Needed: 200 a year of the block that holds a hub motor's fixed axle and slides up and down on two vertical 10 mm posts, 42 mm before and behind the axle's axis. The axle is 17 mm with level flats 14 mm apart, and a 36 x 50 x 10 mm cap clamps it from above with four M5 x 20 screws at ±9 mm along the axle and ±17 mm across; flanged bushes (16 mm outside, 13 mm deep, flange 3 mm) enter both ends of each slide, with their outer faces 26.5 mm below and 33.5 mm above the axis. Motor torque peaks at 12 N m, the tyre's middle stands 68 mm outside the posts with up to 235 N on it, and the motor's brake begins 20 mm outside them.

The bush bores must be parallel and as far apart as the posts, or the slide binds, and the axle seat must be square to them, or the wheel leans. That asks for one block, milled with both features in one set-up, in 6061-T6 aluminium to keep the sprung unit light.

The bush faces leave a height of 54 mm. A width of 36 mm matches the cap and stays 2 mm clear of the brake. A length of 116 mm leaves 8 mm of wall outside each bore.

The axle drops into a 17.1 mm slot and rests on its lower flat. The cap's seat lies 1 mm below the upper flat, so the screws clamp the axle and not the block. On a flat 9.6 mm wide, 12 N m make 12,000 / (9.6² × 36 / 6) = 22 MPa at the edge, which aluminium bears. The M5 threads are 13 mm deep and the screws fill 9 mm of them, since aluminium strips sooner than steel.

The overhung wheel gives 235 × 0.068 = 16 N m. Bushes 44 mm apart on two posts take it with about 180 N each.

The part in FreeCAD (millimetres):

```python
"""Wheel carrier. The origin is the middle of its underside, 23.5 below the axle's axis; x runs along the axle and z up."""

import FreeCAD as App
import Part
from FreeCAD import Vector

FLOOR_Z = 28
FLOOR_T = 6
FLOOR_TOP = FLOOR_Z + FLOOR_T
WHEEL_D = 165
AXLE_Z = WHEEL_D / 2
AXLE_D = 17
AXLE_FLATS = 14
GUIDE_Y = 42
DROOP = 16
BUSH_D = 16
BUSH_FLANGE_T = 3
BUFFER_T = 6
CARRIER, CARRIER_R, CARRIER_Z = (36, 116, 54), 4, FLOOR_TOP + BUFFER_T + DROOP + BUSH_FLANGE_T
CAP, CAP_SCREW, CLAMP_GAP, CAP_THREAD = (36, 50, 10), (9, 17), 1, 13
LEAD_IN = 0.5
SIDES = (-1, 1)


def four(x, y):
    return [(-x, -y), (x, -y), (-x, y), (x, y)]


def standing_box(length, width, height, z=0):
    return Part.makeBox(length, width, height, Vector(-length / 2, -width / 2, z))


AXLE_SEAT = AXLE_Z - AXLE_FLATS / 2 - CARRIER_Z
CAP_SEAT = AXLE_SEAT + AXLE_FLATS - CLAMP_GAP
CAP_ROOM, AXLE_ROOM = CAP[1] + 2, AXLE_D + 0.1

carrier = standing_box(*CARRIER)
carrier = carrier.makeFillet(CARRIER_R, [e for e in carrier.Edges if e.BoundBox.ZLength > 1])
for z, width in ((CAP_SEAT, CAP_ROOM), (AXLE_SEAT, AXLE_ROOM)):
    carrier = carrier.cut(standing_box(CARRIER[0], width, CARRIER[2], z))
for side in SIDES:
    carrier = carrier.cut(Part.makeCylinder(BUSH_D / 2, CARRIER[2] + 2, Vector(0, side * GUIDE_Y, -1)))
carrier = carrier.removeSplitter()
bush_rims = [e for e in carrier.Edges if isinstance(e.Curve, Part.Circle) and abs(e.Curve.Radius - BUSH_D / 2) < 0.01]
carrier = carrier.makeChamfer(LEAD_IN, bush_rims)
for x, y in four(*CAP_SCREW):
    for radius, depth in ((2.5, CAP_THREAD), (2.1, CAP_THREAD + 4)):
        carrier = carrier.cut(Part.makeCylinder(radius, depth, Vector(x, y, CAP_SEAT - depth)))

result = carrier.removeSplitter()
Part.show(result)
```
